Design the cover over the battery opening in the deck of a firefighting robot. Crews lift it off to change the pack, and water hits it from above and from the side (IP65).

Measure from the centre of the opening, which is 278 mm long and 248 wide. The deck has eight closed M5 threads round it: at the four corners (±151, ±136), at (±151, 0) and at (0, ±136). A foam seal 24 mm wide runs round the opening. Metal rings at each screw hold the cover 2 mm above the deck, where the foam is squeezed by 1 mm and pushes back with about 0.05 N/mm².

Frame tubes cross the deck 173 mm ahead of the centre and 172 mm behind it, and screw heads stand 185 mm to each side. Twenty a year.

A flat plate is enough, because the rings set the height and the foam does the sealing. It is cut by laser from 3 mm 5052-H32 sheet and powder coated, with no folds and no tooling.

At 326 x 296 mm it covers the full 24 mm of foam on every side and still clears the frame tubes by at least 9 mm. The corners are rounded at 14 mm, so they do not catch hands or hoses.

The thickness follows from the foam. It pushes with 0.05 × 24 = 1.2 N on each millimetre of edge, and the longest gap between screws is 151 mm. A 24 mm strip of 3 mm sheet, clamped at both ends, would lift 0.43 mm in the middle. More than half of the 1 mm squeeze remains, and the rest of the plate stiffens the strip further.

The eight holes are 5.5 mm, for M5 screws with some play.

The model, in CadQuery:

```python
"""Hatch."""

import cadquery as cq

CLEAR = {3: 3.4, 4: 4.5, 5: 5.5, 6: 6.6, 8: 9, 10: 11, 12: 12.5}  # clearance holes


def grid(xs, ys):
    return [(x, y) for x in xs for y in ys]


SHEET_T = 3
HATCH = (326, 296)
HATCH_R = 14
HATCH_SCREWS = [p for p in grid((-151, 0, 151), (-136, 0, 136)) if any(p)]

hatch = (
    cq.Workplane("XY")
    .rect(*HATCH)
    .extrude(SHEET_T)
    .edges("|Z")
    .fillet(HATCH_R)
    .faces(">Z")
    .workplane(origin=(0, 0, SHEET_T))
    .pushPoints(HATCH_SCREWS)
    .hole(CLEAR[5])
)

result = hatch
```
